Grips a toothed pulley on a motor shaft that has no key. Distances are from the shaft's shoulder toward its free end.
- Shaft: 24 k6, 50 long; the shoulder is 28 across, chamfered to 27.2 at its face.
- Pulley: a 1:10 taper bore, 28.25 at its motor end, which stands at 13, narrowing until 37; round that end a rolled lip and a rim stand out to 12.2. A thread M30 x 1 in the pulley's free end takes a puller. A central screw pushes the pulley toward the motor with 9 kN; tightening it tries to turn everything.
- The pulley's position may vary by 0.7 either way.
- A shaft seal, 47 across, surrounds the shoulder and stands out 1 mm in front of it. Nothing may touch it.
- Torque up to 38 Nm in both directions; count on friction of 0.12.
- The pulley must come off again. 6,000 a year.

I choose a slit taper bush in C45. As the pulley is pushed up the cone, the bush closes on the shaft. The radial force is 9000 / (0.05 + 0.12) = 53 kN, which at friction of 0.12 and 12 mm of radius holds 76 Nm, twice the peak. The cone doesn't let go by itself: with the screw out, a puller in the pulley's thread frees it with 53 x (0.12 - 0.05) = 3.7 kN.

Bore and taper are turned in one chucking, so the pulley runs true. A single slit, 2 wide, goes through the whole length and lets the thin sleeve close.

The bush is 35 long and stands on the shaft's shoulder, where 9 kN give about 85 MPa. Its first 2.5 mm are a neck of 28, which keeps the collar 1.5 mm off the seal. The collar is 34 across and 7 wide, with two flats 30 apart: a thin spanner holds it while the screw is tightened. It ends at 9.5, which leaves the pulley room for its scatter.

CAD program (build123d, mm):

```python
"""Pulley clamp. Origin on the shaft's shoulder; z runs toward the motor, so distances toward the free end are negative."""

from build123d import *

END_D = 24
SEAL = (28, 47, 7)
JOURNAL_FIT = 0.01  # k6
CLAMP_D, CLAMP_L, CLAMP_TAPER, CLAMP_SLIT, CLAMP_GRIP = 28.6, 35, 10, 2, 0.02
CLAMP_COLLAR_D, CLAMP_COLLAR, CLAMP_FLATS = 34, (-9.5, -2.5), 30


def section(points):
    """Half section (r, z) to revolve; the corners marked by a third number are rounded."""
    with BuildSketch(Plane.XZ) as sketch:
        Polygon(*[p[:2] for p in points], align=None)
        for r, z, size in (p for p in points if len(p) == 3):
            fillet(sketch.vertices().sort_by_distance((r, z, 0))[0], size)
    return sketch.sketch


def on_taper(z, grip=0):
    return (CLAMP_D + grip + (z - CLAMP_COLLAR[0]) / CLAMP_TAPER) / 2, z


CLAMP_R = (END_D + JOURNAL_FIT - CLAMP_GRIP) / 2
CLAMP_CONE = [on_taper(-CLAMP_L, CLAMP_GRIP), on_taper(CLAMP_COLLAR[0], CLAMP_GRIP), (CLAMP_COLLAR_D / 2 - 0.3, CLAMP_COLLAR[0]), (CLAMP_COLLAR_D / 2, CLAMP_COLLAR[0] + 0.3)]
CLAMP_NECK = [(SEAL[0] / 2, 0), (SEAL[0] / 2, CLAMP_COLLAR[1]), (CLAMP_COLLAR_D / 2 - 0.3, CLAMP_COLLAR[1]), (CLAMP_COLLAR_D / 2, CLAMP_COLLAR[1] - 0.3)]
CLAMP_INSIDE = [(CLAMP_R + 0.3, 0), (CLAMP_R, -0.3), (CLAMP_R, -CLAMP_L)]

with BuildPart() as clamp:
    revolve(section(CLAMP_CONE + CLAMP_NECK[::-1] + CLAMP_INSIDE), Axis.Z)
    with BuildSketch():  # slit, and flats for a thin spanner
        Rectangle(CLAMP_D, CLAMP_SLIT, align=(Align.MIN, Align.CENTER))
        with GridLocations(0, CLAMP_FLATS + 4, 1, 2):
            Rectangle(CLAMP_COLLAR_D, 4)
    extrude(amount=-CLAMP_L, mode=Mode.SUBTRACT)

result = clamp.part
```
